- Purpose: catch any leak in the wet bay of a cabinet and lead it to a drain.
- Datum: middle of the tray's underside, y to the rear.
- Support: two cross rails, 40 mm wide, at y = ±340 mm, with M5 threads at x = ±200 mm. The rails are steel and welded, so hole positions vary by a millimetre or so. The screws are M5 pan heads with captive washers, 15 mm across.
- Room: 440 mm between the posts, 720 mm front to rear, 45 mm high.
- Drain pipe: 40 mm outside, at x = 0, y = 285 mm, going down.
- Leak sensor: 30 mm across, stands on the floor at x = -88, y = -177 mm.
- The water inlet overhead runs back to the rear panel at y = 360 mm; drips must be caught at least as far as y = 345 mm.
- Worst leak: 8 L/min of deionised water until the sensor shuts the supply.
- 40 needed yearly.

Forty trays a year do not pay for a forming tool, so I rout the tray from 20 mm PP plate. It has no seams to leak, and the drain pipe can be welded in.

The plate is 430 × 710 mm. A basin of 410 × 650 mm, 14 mm deep, leaves a 6 mm floor and 10 mm side rims. A second pocket, 360 mm wide, carries the basin back to y = 350 mm between the rear screws, under the inlet. Together they hold about 3.9 L. At 8 L/min that is nearly half a minute even with the drain blocked, time enough for the sensor to act.

The drain hole is 40.2 mm, a sliding fit for the pipe before welding. The four screw holes are 9 mm for M5, so the plastic can grow and the rails may be slightly out. The 15 mm washers keep the 9.5 mm heads from slipping into these holes. The 19 mm counterbores give the washers 2 mm all round, leave 5 mm under them, and stay outside the basin.

The part in CadQuery (millimetres):

```python
"""Drip tray."""

import cadquery as cq

DEPTH = 740
SHEET = 10
FLOAT_HOLE = 9  # lets a PP panel grow on the welded stand
FLOAT_SINK = 19
SOCKET_PLAY = 0.2  # of a ring or pipe that is welded into a plate
STUB_D = 40
TUBE = 40
CARRIER_PITCH = 400
INNER_W = 430
TRAY_T = 20
TRAY_DEEP = 14
TRAY_RIM = 10
TRAY_END = 15  # to each side of its screws
TRAY_R = 15
TRAY_BAY = (360, 80, 310)  # the basin runs on between the rear screws, under the inlets: width, length, middle
TRAY_DRAIN_Y = 285
PLATE_R = 5
REAR = DEPTH - SHEET
POST_YS = (SHEET + TUBE / 2, REAR - TUBE / 2)
TRAY_BASINS = [(INNER_W - 2 * TRAY_RIM, POST_YS[1] - POST_YS[0] - 2 * TRAY_END, 0), TRAY_BAY]


def slab(w, h, z0, z1, r, centre=(0, 0)):
    """A rectangle with corner radius r, from z0 to z1."""
    return (
        cq.Workplane("XY", origin=(*centre, z0))
        .rect(w, h)
        .extrude(z1 - z0)
        .edges("|Z")
        .fillet(r)
    )


part = slab(INNER_W, POST_YS[1] - POST_YS[0] + 2 * TRAY_END, 0, TRAY_T, PLATE_R)
for w, length, y in TRAY_BASINS:
    part = part.cut(slab(w, length, TRAY_T - TRAY_DEEP, TRAY_T, TRAY_R, (0, y)))

result = (
    part.faces(">Z")
    .workplane(origin=(0, 0, TRAY_T))
    .pushPoints([(0, TRAY_DRAIN_Y)])
    .hole(STUB_D + SOCKET_PLAY)
    .faces(">Z")
    .workplane(origin=(0, 0, TRAY_T))
    .rarray(CARRIER_PITCH, POST_YS[1] - POST_YS[0], 2, 2)
    .cboreHole(FLOAT_HOLE, FLOAT_SINK, TRAY_T - SHEET / 2)
)
```
